A marker frame on a patient's shin must be aimed at a camera about two axes, then locked with one hand. This clamp joins its stem to a fixed rod.

Datum: the tip of the hub's cone, z up.
- The rod is 5 mm ground stainless steel. It runs along x at z = 0, and the clamp rolls on it.
- The stem's hub is 12 mm round, with a 90° cone from 6 mm diameter at z = −3 to 12 mm at z = −6, and a body down to z = −15. It swivels about z.
- The 5 mm stem leaves the hub sideways at z = −10.5.
- An M4 thumb screw, 20 mm long, comes from above into the hub's thread.
- With 0.5 Nm on the knob, both axes hold 0.4 Nm. The frame's weight gives 0.04 Nm.
- The stem swings at least 100° each way, but never right round.
- Steam at 134 °C, again and again.
- 60 a year.

One screw has to lock two axes, so the clamp is a split block with a cone in its underside. The screw pulls the hub into the cone and closes the slit on the rod in the same turn.

The rod's bore is reamed to 5.02 mm, 6.5 mm from the screw. A 1 mm slit runs from it to the open side, and the 1.5 mm wall behind the rod is the hinge. Titanium grade 2 bends further than soft stainless before it yields, and it bears steam.

The knob's 0.5 Nm gives 0.5 / (0.2 × 0.004) = 625 N. On the cone, with friction of 0.18, that holds 0.7 Nm; the hinge's leverage gives the rod about 1.6 Nm.

The jaws are 11 mm thick, so the screw's tip stays 0.5 mm inside the hub. A 3 mm heel hangs down beside the hub and stops the stem at about 111° one way and 119° the other. The block is milled from flat bar and slit last, so the bore is reamed in solid metal.

CAD program (OpenSCAD, mm):

```openscad
// Stem clamp. One screw shuts its slit on the rod and draws the hub into its cone. Slack, the marker frame rolls about the rod and swivels about the screw;
// 0.5 Nm on the knob holds the roll with 1.6 Nm and the swivel with 0.7 Nm, against 0.04 Nm of weight. The stem stops on the heel.

$fn = 96;

CLEARANCE = 4.5;  // M4
ROD = 5;
HUB = 12;
HUB_HIGH = 9;
JAWS = 11;
ROD_OFFSET = 6.5;
ROD_PLAY = 0.02;
JAW_BACK = 1.5;
JAW_LIP = 7;
SLIT = 1;
HEEL = [6.8, 3];
JAW_ROUND = 2;
HEEL_ROUND = 1;

JAW_SIDES = [-ROD_OFFSET - ROD / 2 - JAW_BACK, JAW_LIP];
HUB_TOP = -HUB / 2;  // the cones of hub and seat have their tip in the middle of the slit

heel = HEEL[0];
thick = HEEL[1];
top = JAWS / 2;
low = HUB_TOP - HUB_HIGH;
eps = 0.01;

// Jaws and heel, in x and z.
module side() {
    hull() {
        for (x = [-HUB / 2 + JAW_ROUND, heel + thick - JAW_ROUND])
            translate([x, top - JAW_ROUND]) circle(JAW_ROUND);
        translate([-HUB / 2, -top]) square([HUB / 2 + heel + thick, top]);
    }
    hull() {
        translate([heel + thick - HEEL_ROUND, low + HEEL_ROUND]) circle(HEEL_ROUND);
        polygon([[heel, low], [heel + thick, 0], [heel, 0]]);
    }
}

// Screw hole and the cone that seats the hub.
module sink() {
    rotate_extrude()
        polygon([
            [0, -top - eps],
            [JAWS / 2 + eps, -top - eps],
            [CLEARANCE / 2, -CLEARANCE / 2],
            [CLEARANCE / 2, top + eps],
            [0, top + eps]
        ]);
}

difference() {
    translate([0, JAW_SIDES[1], 0])
        rotate([90, 0, 0])
            linear_extrude(JAW_SIDES[1] - JAW_SIDES[0]) side();

    // rod
    translate([-HUB, -ROD_OFFSET, 0])
        rotate([0, 90, 0]) cylinder(d = ROD + ROD_PLAY, h = 2 * HUB);

    // slit
    translate([-HUB, -ROD_OFFSET, -SLIT / 2])
        cube([2 * HUB, ROD_OFFSET + JAW_LIP + eps, SLIT]);

    sink();
}
```
